- Holds a belt pulley on the end of its shaft. The saw has two such shaft ends with the same sizes, so 400 are needed a year.
- Datum: the outer end face of the pulley's hub, which is 56 mm in diameter.
- The hub's bore is 28 mm, with a keyway that reaches 17.3 mm from the centre.
- The shaft ends 2 mm below the datum and has a central M10 thread.
- An M10 x 30 hexagon bolt, 16 mm across flats, pulls the pulley against the shaft's shoulder.
- Room: a recess around the hub's face, 112 mm in diameter in the narrower of the two pulleys.
- The shaft turns at up to 1420 rpm in a dry belt guard.

The bolt's head is smaller than the 28 mm bore, so something has to bridge from one to the other. A disc 45 mm in diameter and 5 mm thick does it. It reaches 22.5 mm from the centre, past the keyway's 17.3 mm, so it bears on the hub all round. It also stays inside the hub's 56 mm face.

Because the shaft stops 2 mm short, the disc bears on the pulley alone and the bolt's pull really clamps it.

The hole is 11 mm, normal clearance for M10. The disc is turned from C45 bar with both rims chamfered 0.5 mm, then blackened. Being round and central, it adds next to no imbalance.

CAD program (build123d, mm):

```python
"""Pulley washer."""

from build123d import *

CLEARANCE = {3: 3.4, 4: 4.5, 5: 5.5, 6: 6.6, 8: 9, 10: 11, 12: 13.5, 16: 17.5, 20: 22}


def outline(points, plane=Plane.XY):
    """A closed sketch through (u, v) or (u, v, corner radius)."""
    with BuildSketch(plane) as sketch:
        Polygon(*[p[:2] for p in points], align=None)
        for u, v, radius in (p for p in points if len(p) == 3):
            fillet(sketch.vertices().sort_by_distance((u, v, 0))[0], radius)
    return sketch.sketch


def turned(points, mode=Mode.ADD):
    """Revolves an outline of (radius, z) about Z."""
    revolve(outline(points, Plane.XZ), Axis.Z, mode=mode)


def shaft(start, *steps, bore=0, edge=0.5):
    """Turns steps of (diameter, end) along Z, with both ends chamfered."""
    points, z = [], start
    for d, end in steps:
        points += [(d / 2, z), (d / 2, end)]
        z = end
    first, last = points[0][0], points[-1][0]
    turned([(bore / 2, start), (first - edge, start), (first, start + edge), *points[1:-1], (last, z - edge), (last - edge, z), (bore / 2, z)])


with BuildPart() as piece:
    shaft(0, (45, 5), bore=CLEARANCE[10])

result = piece.part
```
